Swung in front of thirteen steel wafer frames, this captive bar keeps them in a cassette that is tipped on its open front, when they press it with 86 N straight toward its pivot. It turns round a wall's nose on a 2.5 mm rod; from that axis and the nose's underside, in mm, the nose is 153.5 high and its corners reach out 38.5, the frames' rims stand 49.7 away at heights of 17.7 to 139.2, and the parking groove, 6 wide, lies 48 out. The rod's head and clip hold the bar between heights 160.5 and 0, a 4 mm wide spring lifts it, and its lower part rises into detents 3 deep (3.4 wide when parked, and 14 across round the axis) until pressed down 4. The wall's outer face is 3 from the axis, and nothing parked may pass it. Service is at 15 to 60 °C, damp; 600 a year.

The bar must reach round the nose above and below, so it is a C bent from one wire. The arms are 48 mm long. The upright then clears the nose by 8 mm on the inside and the rims by 0.2 mm on the outside.

With the upright taken as simply supported over 157.5 mm, and loaded over the frames' 121.5 mm, 86 × (157.5 / 4 − 121.5 / 8) = 2,080 N mm. In 3 mm wire that is 785 MPa at most, which calls for spring-temper 301. The wire also fits the parked detent with 0.4 mm to spare. The bends have a radius of 6 mm, two wire diameters.

The ends are pressed flat to 1.2 mm and drilled 2.6 mm for the rod. The eyes spread to 5.9 mm, just inside the wall's outer face. They lie flush with the outer sides of the arms, which leaves room for the spring under the upper one. At rest the upper arm stands 4 mm above the nose, so it lands there when the bar is pressed down.

The model, in build123d:

```python
"""Latch bar. Pivoted about z; the arms point to +y, and their eyes are flush with their outer sides.
z = 0 is the lower arm's axis, at rest 1.5 above the nose's underside."""

from build123d import *

FOOT_H = 15
GROOVE_Z = 168.5
WIRE_D, ARM = 3, 48
WIRE_BEND = 6
STROKE = 4  # until the upper arm lands on the nose
EYE_L, EYE_T, EYE_W, EYE_BLEND, EYE_HOLE = 6, 0.4 * WIRE_D, 1.96 * WIRE_D, 1.2 * WIRE_D, 2.6
DETENT_D = 3
LATCH_Z, EYE_TOP = FOOT_H + DETENT_D - WIRE_D / 2, GROOVE_Z + STROKE + WIRE_D  # lower arm's axis; upper arm's top
LATCH_H = EYE_TOP - WIRE_D / 2 - LATCH_Z

round_from = EYE_L / 2 + EYE_BLEND
with BuildPart() as bar:
    with BuildLine(Plane.YZ) as path:
        FilletPolyline((round_from, 0), (ARM, 0), (ARM, LATCH_H), (round_from, LATCH_H), radius=WIRE_BEND)
    with BuildSketch(Plane.XZ.offset(-round_from)):
        Circle(WIRE_D / 2)
    sweep(path=path.line)
    for z, outward in ((0, -1), (LATCH_H, 1)):
        eye_z = z + outward * (WIRE_D - EYE_T) / 2
        with BuildSketch(Plane.XZ.offset(-round_from)):
            with Locations((0, z)):
                Circle(WIRE_D / 2)
        with BuildSketch(Plane.XZ.offset(-EYE_L / 2)):
            with Locations((0, eye_z)):
                Rectangle(EYE_W, EYE_T)
        loft()
        with Locations((0, 0, eye_z)):
            Box(EYE_W, EYE_L, EYE_T)
    Hole(EYE_HOLE / 2)

result = bar.part
```
